- Floor of the outdoor landing in front of a building's double door, about 1.3 m above ground.
- Datum: the doorway's middle on the wall's outer face; x to the right as seen from outdoors, y outward.
- A frame of channels with 64 mm flanges carries it. It reaches from y = 15 to 2,150 mm and to x = ±1,060 mm, with cross members at both ends and one in the middle. The widest clear gap is 1,004 mm.
- Railing posts stand just outside x = ±1,060 mm.
- The stair joins the front edge from x = -270 to 1,060 mm, a width of 1,330 mm. The rest of that edge has a railing, but is open to a fall below it.
- Feet and tools must not slip off the open edges.
- Load: 4 kN spread over the landing, or 1.5 kN from one foot.
- Rain and snow, -40 to +40 °C.
- 80 a year.

Floor and toe boards are two laser-cut sheets of 4 mm mild steel, folded up at three edges and welded into one piece. Separate boards would need cutting, fitting and welding along each edge. A single sheet would need a flat blank of 2,404 x 2,277 mm, and 4 mm sheet is stocked only up to 2,000 mm wide. So the two meet at y = 1,050 mm, where the flange of the middle cross member (y = 1,019 to 1,082 mm) carries both, and are butt-welded there to each other and to the flange. The weld runs on up both side toe boards, and is ground flush on the floor, so that nobody trips. The larger sheet takes a blank of 2,404 x 1,242 mm.

- **Toe boards.** They rise 145 mm above the floor along both sides and along the front beside the stair. The door's edge and the 1,330 mm at the stair stay flat, so nobody trips there. The front corner between two folds is cut back 12 mm, so that they don't collide.
- **Thickness.** One foot gives 1.5 x 1,500/4² = 141 MPa, if a strip as wide as its span carries it. At 3 mm this would be 250 MPa, over the yield of 235 MPa. The spread load of 4 kN gives only 42 MPa across the widest gap.
- **Width.** At 2,120 mm the folds stand flush with the frame, just inside the railing posts.

The floor has no drain holes, so snow has to be swept off over the stair. It is painted after welding, and grit of 0.5 to 1 mm is strewn into the last coat over the whole floor: smooth paint would give feet no grip in rain and frost. The grit wears off with the paint, and has to be renewed with it.

The model, in CadQuery:

```python
"""Landing deck. Its edges are folded up as toe boards, except at the flight and the door.

Here y is negative outdoors, against the brief's datum, and z = 0 is the underside of the floor.
"""

import cadquery as cq

GRID_W = 150
GRID_INSET = 60
LANDING_HALF = 1060
LANDING_OUT = 2150
LANDING_T = 4
LANDING_IN = GRID_W / 2 - GRID_INSET
STAIR_LEFT = -270
TOE_H = 145

top, relief = LANDING_T + TOE_H, 3 * LANDING_T
bend = 2 * LANDING_T  # outside radius of the folds
x, y = LANDING_HALF, -LANDING_OUT

# Deck plate with the toe boards on its two sides; it is drawn as welded,
# from two sheets that meet at y = -1050, and without the grit in its paint
sides = (
    cq.Workplane("XZ")
    .workplane(offset=LANDING_IN)
    .moveTo(-x, top)
    .lineTo(-x, bend)
    .tangentArcPoint((-x + bend, 0), relative=False)
    .lineTo(x - bend, 0)
    .tangentArcPoint((x, bend), relative=False)
    .lineTo(x, top)
    .lineTo(x - LANDING_T, top)
    .lineTo(x - LANDING_T, bend)
    .tangentArcPoint((x - bend, LANDING_T), relative=False)
    .lineTo(-x + bend, LANDING_T)
    .tangentArcPoint((-x + LANDING_T, bend), relative=False)
    .lineTo(-x + LANDING_T, top)
    .close()
    .extrude(LANDING_OUT - relief - LANDING_IN)
)

# Outer toe board, beside the flight
front = (
    cq.Workplane("YZ")
    .workplane(offset=relief - LANDING_HALF)
    .moveTo(y, top)
    .lineTo(y, bend)
    .tangentArcPoint((y + bend, 0), relative=False)
    .lineTo(-LANDING_IN, 0)
    .lineTo(-LANDING_IN, LANDING_T)
    .lineTo(y + bend, LANDING_T)
    .tangentArcPoint((y + LANDING_T, bend), relative=False)
    .lineTo(y + LANDING_T, top)
    .close()
    .extrude(STAIR_LEFT - (relief - LANDING_HALF))
)

result = sides.union(front)
```
